Please design the upright between the two steel plates of a robot arm's pedestal. Measure from the floor, on the pedestal's vertical axis. The lower plate's top lies at 15.88 mm and the upper plate's underside at 684.4 mm.

The upper plate has four M8 threads right through it, 82.5 mm from the axis both ways, and two 9 mm driver holes 126.5 mm behind the axis. All must stay open from below. The lower plate's floor anchors stand 140 mm out both ways and need room for a spanner. An 18 mm hole through that plate, on the axis, vents the upright.

The arm puts up to 460 N m of bending and 304 N m of twist into the upright. Its payload adds and removes 56 N m at 1.14 m reach; the upright's bending may then move the tool by 0.03 mm at most. Indoor use, 150 a year.

Stiffness sets the size, not strength. A 150 mm square tube with a 5 mm wall has a second moment of about 9.9 million mm⁴. Under 56 N m its top tilts by 56,000 × 668.5 / (210,000 × 9.9 million) = 0.000018 rad, which is 0.02 mm at 1.14 m. A 100 mm tube of the same wall would give 0.07 mm. The full 460 N m causes only 3.5 MPa.

The tube's faces lie 75 mm from the axis. That leaves the M8 threads, the driver holes and the anchors outside it. A closed section also takes the twist well.

It is standard S235 tube, sawn square to 668.5 mm, welded to both plates and then powder coated. The outer corners have the tube's 8 mm radius. It needs no holes or machining of its own.

The model, in CadQuery:

```python
"""Pedestal column. z = 0 is its lower end, 15.88 mm above the floor."""

import cadquery as cq

STAND_H = 700  # height of the mounting face
STAND_T = 15.88
STAND_FACED = 15.6  # the top plate is ground flat after welding
COLUMN, COLUMN_CORNER = 150, 8
COLUMN_WALL = 5
COLUMN_L = STAND_H - STAND_T - STAND_FACED

bore = (
    cq.Workplane("XY")
    .rect(COLUMN - 2 * COLUMN_WALL, COLUMN - 2 * COLUMN_WALL)
    .extrude(COLUMN_L)
    .edges("|Z")
    .fillet(COLUMN_CORNER - COLUMN_WALL)
)

column = (
    cq.Workplane("XY")
    .rect(COLUMN, COLUMN)
    .extrude(COLUMN_L)
    .edges("|Z")
    .fillet(COLUMN_CORNER)
    .cut(bore)
)

result = column
```
